- Needed: 400 a year, one at each end of a robot's roller brush.
- Job: carries the roller's end bearing on the outside of an end plate.
- Datum: the end plate's outer face. The plate is 8 mm thick, with a 25 mm hole on the roller's axis and three 4.5 mm holes on a 37 mm circle. Screws come from the inside.
- Bearing: 6902, 15 × 28 × 7 mm, from 7 to 14 mm outside the datum. Its outer ring must sit tight.
- The roller's journal comes through the plate, 17 mm across up to the bearing.
- A washer and screw head on the journal's end reach about 20 mm from the datum.
- Load: a belt pulls the roller sideways, up to 424 N at this bearing.
- Dust, rain, 300 rpm.

Everything here is round about one axis, so it is turned from 6061 bar, with three threads drilled in a jig.

A 24.95 mm spigot 4 mm long centres the boss in the end plate and takes the belt's pull, so the screws only have to clamp. The M4 threads are 7.5 mm deep from the plate's side. The screw heads stay on the plate's inner side, and the threads stay clear of the bearing.

The bearing's seat is 27.98 mm, 0.02 under its ring, so the ring sits tight in the aluminium. It starts at a shoulder 7 mm out. The bore behind that is 21 mm, which gives the 17 mm journal 2 mm all round.

The seat runs on to 17 mm, 3 mm past the bearing, and shelters its face. The body is 46 mm across to cover the threads, then steps down to 38 mm. That leaves 5 mm of wall round the seat's mouth.

CAD program (CadQuery, mm):

```python
"""Brush boss."""

import cadquery as cq

LEAD_IN = 0.5
BOSS_TAP = 7.5
BEARING_6902 = (15, 28, 7, 19.2)  # bore, outside, width, inner ring
PRESS = 0.02
BOSS_D, BOSS_LENGTH, BOSS_PILOT, BOSS_PCD, BOSS_BEARING, BOSS_BORE = 46, 17, 25, 37, 7, 21


def make_brush_boss():
    """The roller's bearing housing; z = 0 lies on the end plate."""
    start = -4
    shoulder = BOSS_LENGTH - 4
    pilot = (BOSS_PILOT - 0.05) / 2
    flange = BOSS_D / 2
    nose = (BOSS_D - 8) / 2
    seat = (BEARING_6902[1] - PRESS) / 2
    bore = BOSS_BORE / 2
    c = LEAD_IN

    # Half the section of the turned piece. Outer corners are chamfered.
    section = [
        (bore + c, start),
        (pilot - c, start),
        (pilot, start + c),
        (pilot, 0),
        (flange - c, 0),
        (flange, c),
        (flange, shoulder - c),
        (flange - c, shoulder),
        (nose, shoulder),
        (nose, BOSS_LENGTH - c),
        (nose - c, BOSS_LENGTH),
        (seat + c, BOSS_LENGTH),
        (seat, BOSS_LENGTH - c),
        (seat, BOSS_BEARING),
        (bore + c, BOSS_BEARING),
        (bore, BOSS_BEARING - c),
        (bore, start + c),
    ]
    boss = cq.Workplane("XZ").polyline(section).close().revolve(360, (0, 0), (0, 1))

    holes = (
        cq.Workplane("XY")
        .polarArray(BOSS_PCD / 2, 0, 360, 3)
        .circle(4 / 2)
        .extrude(BOSS_TAP)
    )
    return boss.cut(holes)


result = make_brush_boss()
```
